This ram pushes the lower die in a hand-held hydraulic lug crimper. Heights are from the cylinder's floor.

- Cylinder bore Ø35, oil at up to 816 bar, which gives 78.5 kN.
- Oil passes through holes in the floor, which must stay open with the ram home. The nearest is Ø2.5, centred 3.25 mm off the axis.
- The ram's face is at 55 mm when home and moves up 12 mm. It carries the flat back of a hardened die 10 mm thick and wider than the rod.
- A Ø22 hole in the head, from 47 to 51 mm, guides the rod.
- If the dies are missing, the head's underside at 26 mm must stop the ram after 14 mm.
- Return spring: 30 mm outside, 24 mm inside, upper end at 47 mm, 35 mm long with the ram home.
- A magnet Ø12 x 2 draws the die back.
- Seal: O-ring 29.6 x 3.1 with a 1.5 mm nylon backup ring.
- Yearly number: 5,000.

The hardest-worked spot is the end face. The magnet's Ø12.1 recess leaves only about 100 mm² under a 10 mm thick die, so the pressure there is 78,500 / 100 = 785 MPa. That calls for 42CrMo4, turned, hardened and ground. The recess is 2.2 mm deep, which keeps the 2 mm magnet below the face and out of the load.

The piston is Ø34.95, so only 0.05 mm of clearance is open to the seal. Its groove is Ø29.6 and 5.6 mm wide. This squeezes the 3.1 mm cord into 2.7 mm and leaves room for the backup ring on the dry side.

A foot 1 mm high holds the piston off the floor so that oil can get under it. The foot's tip is Ø4 and ends 2 mm from the axis, just where the nearest oil hole begins.

The piston's top is at 12 mm, which gives the spring its 35 mm and the 14 mm of travel to the head. The rod is Ø21.8, with 0.2 mm of play in its guide and 1.1 mm a side inside the spring.

CAD program (build123d, mm):

```python
"""Ram."""

from build123d import *

LEAD = 0.5
BORE = 35
RAM_L, ROD_D, ROD_FILLET, ROD_EDGE = 55, 21.8, 1, 0.2
FOOT_D, FOOT_H, PISTON_D, PISTON_TOP = 4, 1, 34.95, 12
RAM_GROOVE = 29.6
RAM_GROOVE_AT = 3
RAM_GROOVE_W = 5.6
MAGNET_SEAT = 12.1
MAGNET_DEEP = 2.2


def turned(outline):
    """Revolves the corners (diameter, z) or (diameter, z, fillet) about Z."""
    with BuildPart() as part:
        with BuildSketch(Plane.XZ) as section:
            Polygon(*[(d / 2, z) for d, z, *_ in outline], align=None)
            for d, z, radius in [corner for corner in outline if len(corner) == 3]:
                fillet(section.vertices().sort_by_distance((d / 2, z))[0], radius)
        revolve(axis=Axis.Z)
    return part.part


def ring(outer, inner, start, end):
    return turned([(inner, start), (outer, start), (outer, end), (inner, end)])


RAM_FOOT = [(FOOT_D, 0), (FOOT_D + 2 * FOOT_H, FOOT_H), (PISTON_D - 2 * LEAD, FOOT_H), (PISTON_D, FOOT_H + LEAD)]
RAM_ROD = [(PISTON_D, PISTON_TOP), (ROD_D, PISTON_TOP, ROD_FILLET), (ROD_D, RAM_L - ROD_EDGE), (ROD_D - 2 * ROD_EDGE, RAM_L)]

with BuildPart() as ram:
    add(turned([(0, 0), *RAM_FOOT, *RAM_ROD, (0, RAM_L)]))
    add(ring(BORE, RAM_GROOVE, RAM_GROOVE_AT, RAM_GROOVE_AT + RAM_GROOVE_W), mode=Mode.SUBTRACT)
    with Locations((0, 0, RAM_L)):
        Hole(MAGNET_SEAT / 2, MAGNET_DEEP)

result = ram.part
```
